A robot joint is held by a pin that drops into a toothed wheel on its motor shaft. Design the wheel.

It sits loose on a 32 mm journal, between two friction linings, 32.2 × 44 mm, that stand 2 mm apart under a spring. They let it slip at 4 N m, so that a stop from speed spares the gear behind, which is 120:1. The wheel must turn freely on the journal but for their grip.

The pin is 5 mm thick and points at the shaft's axis, 1.5 mm above the wheel's underside. Drawn back, its tip is 26 mm from the axis; dropped in, 23. It must find a gap even while the shaft turns, at up to 2400 rpm. When it has caught, the joint may still move by up to half a degree. Dry, no grease. 50 a year.

The wheel is a flat profile, so it is laser-cut from 2 mm stainless 304, which won't rust onto its linings. Only the running bore needs accuracy. It is bored to 32.1, which leaves 0.05 mm a side on the journal.

The disc is 44 across, the same as the linings, so they bear on their full face. Six teeth, 4 mm wide, reach out to 25.2 mm. The drawn pin clears them by 0.8 and the dropped one overlaps them by 2.2.

Few teeth make wide gaps: about 20 mm for a 5 mm pin. At 2400 rpm a gap stays open to it for 2.6 ms. To drop 2.2 mm in that time, the pin, of 2.4 g, needs about 1.5 N from its spring. That force isn't given, so check it before the wheel is cut. The price is up to 38° of shaft play, or 0.3° at the joint, within the half degree.

At 4 N m a tooth takes 166 N, 2.1 mm above its root. On a 2 × 4 section that is 65 MPa, well under what 304 bears.

That is the steady load. The linings can't soften the blow of the wheel's own 12 g, which at 2400 rpm carry 0.15 J. A tooth yields at about 520 N (205 MPa), and at that force the stop would take 0.3 mm, more than tooth and pin can spring. So a catch at full speed dents or bends a tooth. At half speed the stop would still take 0.07 mm, which is also too much. Look the teeth over after every catch on a turning shaft, and change the wheel if a tooth is bent or cracked.

The part in CadQuery (millimetres):

```python
"""Large brake star."""

import cadquery as cq

SLIP = 0.05  # play of a spigot in its socket

ball = (35, 47, 7)  # rotor bearings: bore, outside, width
journal = 32  # rear end of the rotor shaft, which carries the brake's clutch

boss_r = ball[1] / 2 + 2  # round a rotor bearing
star_r = boss_r
lining_r = star_r - 3.5  # the star's root, and the clutch

BRAKE_ANGLE = 112
STAR_T = 2
STAR_TEETH = 6


def make_brake_star(stock=0):
    """Turns freely on the journal but for the linings' grip. `stock` is left a side in its bore."""
    teeth = (
        cq.Workplane("XY")
        .polarArray(star_r - 2.3, BRAKE_ANGLE + 180 / STAR_TEETH, 360, STAR_TEETH)
        .rect(4, 4)
        .extrude(STAR_T)
        .edges("|Z")
        .fillet(0.5)
    )
    return (
        cq.Workplane("XY")
        .circle(lining_r)
        .circle(journal / 2 + SLIP - stock)
        .extrude(STAR_T)
        .union(teeth)
    )


result = make_brake_star()
```
